In the head of a low pallet robot, a cross member ties the central spine to the two side boxes. Please design the front one; 400 a year.

Measure from the middle of its top face, which carries the deck.
- The side boxes' walls stand at 317 to left and right.
- The spine's two walls pass under it, with outer faces at 54 each side. At worst they push it up with 13.8 kN together.
- The deck takes four M4 screws on the centreline, at 90 and 280 each side.
- Two pins with 23 heads are drawn upward through it, 171 each side and 18 ahead.
- A 4 mm cable shelf meets its rear 39 behind the middle, 28 down.

Room: 32 deep, 44 ahead, 42 behind. It is dry indoors. Weight counts.

Half the load, 6.9 kN, acts 263 from each side wall, which makes 1.81 kN m. Rectangular tube of 80 x 30 x 4 in S355 has a section modulus of about 7,200 mm³, so it sees about 250 MPa, taken as simply supported. It weighs about 4 kg, where a solid bar of the same outline would weigh 12.

It is sawn to 634, the full gap between the side walls. The 30 height keeps 2 clear of what moves below.

The pins' ways are 25 holes through both walls, 1 larger than the heads all round. They weaken the tube, but at 171 the bending has dropped to 1.0 kN m and the stress there is about 205 MPa, still below the middle. The deck's M4 threads are tapped straight into the 4 mm top wall.

The model, in CadQuery:

```python
"""Cross tube. The origin is its centre, 15 below the middle of its top face; ahead is -x, and up is +z."""

import cadquery as cq

FORK_Y = 220
SLOT_W = 194
SLOT_Y = FORK_Y + SLOT_W / 2
SIDES = (-1, 1)
TUBE_W = 80
TUBE_H = 30
TUBE_WALL = 4
TUBE_X = (-558, -372)
HEAD_SCREWS = [(x, y) for x in TUBE_X for y in (-280, -90, 90, 280)]
TOW_X = -576
TOW_Y = 49
TOW_HEAD_D = 23

TOW_WAYS, TOW_WAY_D = [(TOW_X - TUBE_X[0], s * (FORK_Y - TOW_Y)) for s in SIDES], TOW_HEAD_D + 2


def make_cross_tube():
    bore = (
        cq.Workplane("XY")
        .box(TUBE_W - 2 * TUBE_WALL, 2 * SLOT_Y, TUBE_H - 2 * TUBE_WALL)
        .edges("|Y")
        .fillet(TUBE_WALL)
    )
    return (
        cq.Workplane("XY")
        .box(TUBE_W, 2 * SLOT_Y, TUBE_H)
        .edges("|Y")
        .fillet(2 * TUBE_WALL)
        .cut(bore)
        .copyWorkplane(cq.Workplane("XY", origin=(0, 0, TUBE_H / 2)))
        .pushPoints([(0, y) for x, y in HEAD_SCREWS if x == TUBE_X[0]])
        .hole(4, TUBE_WALL)
        .copyWorkplane(cq.Workplane("XY", origin=(0, 0, TUBE_H / 2)))
        .pushPoints(TOW_WAYS)
        .hole(TOW_WAY_D, TUBE_H)  # the towing pins are drawn from above
    )


result = make_cross_tube()
```
